Design the last link of a robotic hand's thumb, 10 a year, for a dry lab. Datum: its pivot axis, with x along the axis, z toward the tip and -y the palm side. The tip is 34 mm up.

- The previous link's tongue is 11.8 mm wide, 5 mm in radius, and grips a 5 x 22 mm dowel. Two 695 bearings (5 x 13 x 4) are pressed on the dowel, outer faces 22 mm apart, with a 7.5 mm round spacer between each and the tongue. Beside the tongue there is room for a radius of 8.8 mm.
- That link's stop faces lie at z = 0 behind the axis and slope down at 45° in front. Travel is 90°.
- A return spring in the tongue, 10.7 mm outside, sends a 0.7 mm leg 12 mm up at x 1.5, y 5.
- The 0.7 mm closing cord arrives at x 2.8, y -6. Its 3 mm knot must hold 110 N.
- A rubber pad, 1.5 mm thick and 15 mm long, with corners of 4.5 mm radius, is centred at z 21 on a 6.8 mm radius. It spans 100°, turned 35° from the palm side toward -x.
- The tip takes a 20 N knock.

Ten a year, with a slanting cord hole and a rounded tip, suits sintered PA12; no tool pays.

The near end is a fork. Its cheeks stand 12.4 mm apart, 0.3 mm clear of the tongue on each side, and have a radius of 8.5 mm. Each bearing is pressed into a reamed seat against a 0.8 mm shoulder, which stops it inward. Outward, its press on the steel dowel holds it, so no fit in nylon has to hold along the axis. Between the cheeks I clear a radius of 5.8 mm, because the spring stands out beyond the tongue.

The back is flat at z = 0 and the front slopes at 45°. With the other link's 45° that makes the 90° stop.

The cord enters by a 1.6 mm slit and runs through a drilled 1.4 mm hole to a 4 mm pocket in the back. There the knot bears on about π/4 x (3² - 1.4²) = 5.5 mm², or 20 MPa at 110 N. It can be reached from outside for a cord change.

The pad lies in a recess with 0.15 mm of room all round. A funnelled hole guides the spring's leg in blind.

The bearing seats and the holes for cord and leg are printed 0.5 mm under size, at 12.44, 0.9 and 0.6 mm, because 0.02 mm would leave reamer and drill nothing to cut. The seats are then reamed to 12.94 mm, and the holes drilled to 1.4 mm for the cord and 1.1 mm for the leg.

CAD program (build123d, mm):

```python
"""Thumb end link."""

import math
from bisect import bisect
from collections import namedtuple
from itertools import accumulate
from build123d import *

GAP = 0.3  # between printed faces that pass each other
STRAIN, TIGHTEST = 0.01, 0.06  # a seat in nylon is reamed so much of its size under it, and no more than this
STOCK = 0.5  # a hole that is reamed or drilled afterwards is printed so much under its size
LEAD = 0.3  # lead-in chamfer
Spring = namedtuple("Spring", "name wire r turns legs preload room arbor")
RETURN_SPRING = Spring("Return spring", 0.7, 5, 4, (12, 12), 35, 4.2, 8.4)
COIL_GAP, COIL_PLAY = 0.05, 0.8  # between the turns, and from the wire's middle to the wall round it
LEG_PLAY, LEG_FUNNEL, LEG_FUNNEL_LONG = 0.4, 2.2, 2.5
Pivot = namedtuple("Pivot", "width cheek tongue lever cord pin length bearing ring race spring")
WIDE = Pivot(22, 8.5, 5, 6, 2.8, 5, 22, 13, 7.6, "695", RETURN_SPRING)
BEARING_WIDTH = 4  # 695
SHOULDER = 0.8  # behind each bearing
UNDERCUT, UNDERCUT_LONG = 0.2, 0.8  # a groove in front of the shoulder, where the reamer runs out
CORD_HOLE = 1.4
MOUTH_BACK = 3  # each mouth stands back from its link's slanted face
KNOT_D, KNOT_DEEP = 4, 4.5
THUMB_KNOT = (7.8, 19.5)
CORD_SLIT = 1.6
THUMB_END = 34
THUMB_END_ROWS = [(-1, -10.6, 10.6, -8.2, 8.9, 4), (4, -10.2, 10.2, -8.8, 8.8, 3.6), (12, -7.6, 7.6, -8.2, 8, 2.4), (20, -7.8, 7.8, -7.8, 7.8, 2), (THUMB_END - 6, -7.9, 7.9, -7.7, 7.8, 2)]
THUMB_DOME = 6
Pad = namedtuple("Pad", "seat thick at length wrap turn corner")
THUMB_PAD = Pad(6.8, 1.5, 21, 15, 100, -35, 4.5)
FAR = 60
ALONG_X = Rot(0, 90, 0)  # lays a part's z along a hinge's x


def sin(degrees):
    return math.sin(math.radians(degrees))


def cos(degrees):
    return math.cos(math.radians(degrees))


def tight(d):
    """A seat as reamed: twice as tight as reamer and pin scatter, and within the strain that nylon bears."""
    return d - min(STRAIN * d, TIGHTEST)


def point(at, *p):
    return (at * Pos(*p)).position


def way(at, *p):
    return (point(at, *p) - at.position).normalized()


def both_sides(at, x):
    """Two places on a hinge's axis, x from the middle, with z pointing outward."""
    return [at * Pos(side * x, 0, 0) * Rot(0, side * 90, 0) for side in (-1, 1)]


def aimed(corner, toward):
    """A frame at a corner, with z pointing away from another and y toward the back."""
    out = (Vector(corner) - Vector(toward)).normalized()
    return Plane(corner, x_dir=Vector(0, 1, 0).cross(out), z_dir=out).location


def cord_mouth(p, side):
    """The cord's corner at a pivot: side 1 in the link beyond it, -1 in the one before."""
    return (p.cord, -p.lever, side * (p.lever + MOUTH_BACK))


def outline(z, left, right, front, back, fullness):
    """Close points round a full, rounded outline at height z."""
    def bulge(v):
        return math.copysign(abs(v) ** (2 / fullness), v)

    return [Vector((left + right + (right - left) * bulge(-sin(a / 4))) / 2, (front + back + (back - front) * bulge(cos(a / 4))) / 2, z) for a in range(1441)]


def section(fine, count):
    """The face inside an outline, through points at even steps round it."""
    run = [0, *accumulate((b - a).length for a, b in zip(fine, fine[1:]))]
    spots = [(bisect(run, s := run[-1] * k / count) - 1, s) for k in range(count)]
    points = [fine[i] + (fine[i + 1] - fine[i]) * ((s - run[i]) / (run[i + 1] - run[i])) for i, s in spots]
    return Face(Wire([Edge.make_spline(points, periodic=True, parameters=list(range(count + 1)))]))


def even(rows, count=14):
    """Rows at even steps, on curves that pass through the given ones and never overshoot them."""
    steps = [math.hypot(b[0] - a[0], max(abs(v - u) for u, v in zip(a[1:5], b[1:5]))) for a, b in zip(rows, rows[1:])]
    rates = [[(v - u) / h for u, v in zip(a, b)] for a, b, h in zip(rows, rows[1:], steps)]
    slopes = [rates[0], *([2 * p * q / (p + q) if p * q > 0 else 0 for p, q in zip(a, b)] for a, b in zip(rates, rates[1:])), rates[-1]]
    out = []
    for i in range(count):
        s, k = i * sum(steps) / (count - 1), 0
        while k < len(steps) - 1 and s > steps[k]:
            s, k = s - steps[k], k + 1
        t, h = s / steps[k], steps[k]
        out.append([(1 + 2 * t) * (1 - t) ** 2 * a + t * (1 - t) ** 2 * h * p + t * t * (3 - 2 * t) * b + t * t * (t - 1) * h * q for a, b, p, q in zip(rows[k], rows[k + 1], slopes[k], slopes[k + 1])])
    return out


def domed(rows, rise):
    """The rows, closed by a dome beyond the last."""
    z, left, right, front, back, fullness = rows[-1]
    x, y = (left + right) / 2, (front + back) / 2
    return rows + [(z + rise * sin(a), x + (left - x) * cos(a), x + (right - x) * cos(a), y + (front - y) * cos(a), y + (back - y) * cos(a), fullness) for a in (20, 40, 60, 78)]


def skin(rows, at=Location(), count=14, round_count=32):
    loft([at * section(outline(*row), round_count) for row in even(rows, count)])


def block(at, x, y, z, mode=Mode.SUBTRACT):
    """A box between two values each of x, y and z."""
    with Locations(at * Pos(sum(x) / 2, sum(y) / 2, sum(z) / 2)):
        Box(abs(x[1] - x[0]), abs(y[1] - y[0]), abs(z[1] - z[0]), mode=mode)


def roller(at, radius, x, mode=Mode.SUBTRACT):
    """A cylinder on a hinge's axis, between two values of x."""
    with Locations(at * Pos(sum(x) / 2, 0, 0) * ALONG_X):
        Cylinder(radius, abs(x[1] - x[0]), mode=mode)


def side_cut(at, corners, x=(-FAR, FAR), mode=Mode.SUBTRACT):
    """A polygon of (y, z), drawn along a hinge's axis."""
    face = Face(Wire.make_polygon([point(at, x[0], y, z) for y, z in corners]))
    extrude(face, x[1] - x[0], dir=way(at, 1, 0, 0), mode=mode)


def turned(at, profile, mode=Mode.ADD):
    """A polygon of (radius, z), turned about z."""
    face = Face(Wire.make_polygon([point(at, r, 0, z) for r, z in profile]))
    revolve(face, Axis(at.position, way(at, 0, 0, 1)), mode=mode)


def bore(at, d, depth, lead=0, above=0, pointed=False):
    """A hole down from at, with a lead-in; above: how far its mouth is cleared. Its bottom is flat, or a drill's point."""
    mouth = [(d / 2 + lead, above)] * bool(above) + [(d / 2 + lead, 0)] + [(d / 2, -lead)] * bool(lead)
    turned(at, [(0, above), *mouth, (d / 2, -depth), (0, -depth - 0.3 * d * pointed)], Mode.SUBTRACT)


def reamed_bore(at, d, depth, stock, **more):
    """With its stock left in, the lead-in reaches as much deeper."""
    bore(at, d - stock, depth, LEAD + stock / 2, **more)


def rise(s):
    return s.turns * (s.wire + COIL_GAP)


def leg_at(at, s, side):
    """Where a spring's leg leaves its coil, with z pointing away from its tip: side 1 in the link beyond the hinge, -1 in the one before."""
    return at * Pos(side * rise(s) / 2, s.r, 0) * Rot(90 + 90 * side, 0, 0)


def leg_deep(s, side):
    return s.legs[side > 0] + 0.8


def leg_bore(s):
    return s.wire + LEG_PLAY


def leg_hole(at, s, side, stock, mouth=2.5):
    """With a funnel that starts where the leg meets the nylon, and room for the drill before it."""
    r, room, funnel, deep = (leg_bore(s) - stock) / 2, (leg_bore(s) + GAP) / 2, LEG_FUNNEL / 2, leg_deep(s, side)
    turned(leg_at(at, s, side), [(0, s.r), (room, s.r), (room, 0), (funnel, 0), (funnel, -mouth), (r, -mouth - LEG_FUNNEL_LONG), (r, -deep), (0, -deep - 0.6 * r)], Mode.SUBTRACT)


def fork_half(p):
    return p.width / 2 - BEARING_WIDTH - SHOULDER


def fork(p, stock):
    """The near end of a link: two round cheeks with bearing seats. Its flat back stops it open, its slanted front shut."""
    at, inner = Location(), fork_half(p)
    side_cut(at, [(FAR, 0), (0, 0), (-FAR, FAR), (-FAR, -FAR), (FAR, -FAR)])
    for cheek in both_sides(at, inner):
        high = p.width / 2 - inner
        add(cheek * fillet_top(p.cheek, high, 0.8))
    roller(at, max(p.tongue + GAP, p.spring.r + COIL_PLAY), (-inner, inner))
    for seat in both_sides(at, p.width / 2):
        reamed_bore(seat, tight(p.bearing), BEARING_WIDTH, stock)
        bore(seat * Pos(0, 0, UNDERCUT_LONG - BEARING_WIDTH), p.bearing + 2 * UNDERCUT, UNDERCUT_LONG)
        bore(seat, p.bearing - 2 * SHOULDER, BEARING_WIDTH + SHOULDER)
    leg_hole(at, p.spring, 1, stock)


def fillet_top(radius, high, edge):
    disc = Solid.make_cylinder(radius, high)
    return disc.fillet(edge, [disc.edges().sort_by(Axis.Z)[-1]])


def pad_shape(pad, grow=0, out=0):
    """A strip of sheet with round corners, laid round a link's z."""
    wrap = pad.wrap + 2 * math.degrees(grow / pad.seat)
    with BuildPart(mode=Mode.PRIVATE) as strip:
        with BuildSketch(Plane.XZ):
            with Locations((pad.seat, pad.at)):
                Rectangle(pad.thick + out, pad.length + 2 * grow, align=(Align.MIN, Align.CENTER))
        revolve(axis=Axis.Z, revolution_arc=wrap)
        fillet([e for e in strip.edges().filter_by(GeomType.LINE) if abs(e.length - pad.thick - out) < 1e-3], pad.corner + grow)
    return strip.part.rotate(Axis.Z, pad.turn - 90 - wrap / 2)


def knot_at(knot):
    return Pos(0, *knot) * Rot(-90, 0, 0)


def knot_seat(knot):
    return point(knot_at(knot), 0, 0, 0.5 - KNOT_DEEP)


def fingertip(p, pad, knot, stock):
    """The pad's recess, and behind it the pocket for the cord's knot. The cord doesn't slide here, and runs straight in when the link is bent."""
    add(pad_shape(pad, 0.15, 3.5), mode=Mode.SUBTRACT)
    bore(knot_at(knot), KNOT_D, KNOT_DEEP, above=1)
    block(Location(), (p.cord - CORD_SLIT / 2, p.cord + CORD_SLIT / 2), (-FAR, 0.8 - p.lever), (p.lever - 1.5, p.lever + MOUTH_BACK))
    mouth = Vector(cord_mouth(p, 1))
    bore(aimed(mouth, knot_seat(knot)), CORD_HOLE - stock, (knot_seat(knot) - mouth).length + 0.3, 0.5 + stock / 2, above=p.lever)


stock = STOCK

with BuildPart() as link:
    skin(domed(THUMB_END_ROWS, THUMB_DOME), count=24)
    fork(WIDE, stock)
    fingertip(WIDE, THUMB_PAD, THUMB_KNOT, stock)

result = link.part
```
